Under a 45 kg indoor robot, one rail on each side carries the edge of a 450 mm long plywood floor and a driven wheel. Measured from the rail's front end, four cross members 20 mm high are welded to its inner face, centred at 10, 115, 327.5 and 402.5 mm, and the wheel drive pulls on four threaded steel bosses, 12 mm in diameter, that cross the rail at 32, 52, 72 and 92 mm. The wheel brings 220 N upward, 35 mm outside the rail, and 110 N sideways at the floor, 132 mm below the rail's middle. A safety leg is welded underneath at 430 mm and may take the whole 441 N at a point 44 mm further back. Twenty are needed a year, for dry rooms.

The wheel twists this rail more than it bends it: 220 N x 45 mm plus 110 N x 132 mm is 24 N m about its middle. A closed tube suits that, and 20 x 20 x 1.5 mm matches the cross members' height, so the floor lies flat on all of them. The twist causes about 24 MPa of shear in the plain tube. The leg is the worst bending case. Its load acts 62 mm behind the last cross member, and 27 N m on a section modulus of about 600 mm³ is 45 MPa, which S235 bears easily.

The tube is sawn to 450 mm, the floor's length. Four 12.1 mm holes pass through both side walls at mid-height, where vertical bending stresses them least. The 0.1 mm of play lets braze run around the bosses, and these keep the drive's bolts from crushing the thin walls.

The model, in OpenSCAD:

```openscad
// Side rail, lying along x. The origin is the middle of the tube, so the front end is at x = -225.

$fn = 96;

BOX_D = 450;
TUBE = 20;
TUBE_WALL = 1.5;
TUBE_R = 2;
CRUSH_FIT = 0.1;
BOSS_D = 12;
AXLE_Y = -185;
RAIL_BOLTS = [for (k = [0:3]) -8 + 20 * k];
eps = 0.1;

module rounded_square(size, r) {
    offset(r = r) square(size - 2 * r, center = true);
}

module tube_section() {
    difference() {
        rounded_square(TUBE, TUBE_R);
        rounded_square(TUBE - 2 * TUBE_WALL, TUBE_R - TUBE_WALL);
    }
}

module rail() {
    difference() {
        rotate([90, 0, 90])
            linear_extrude(height = BOX_D, center = true)
                tube_section();
        for (x = RAIL_BOLTS)
            translate([AXLE_Y + x, 0, 0])
                rotate([90, 0, 0])
                    cylinder(h = TUBE + 2 * eps, d = BOSS_D + CRUSH_FIT, center = true);
    }
}

rail();
```
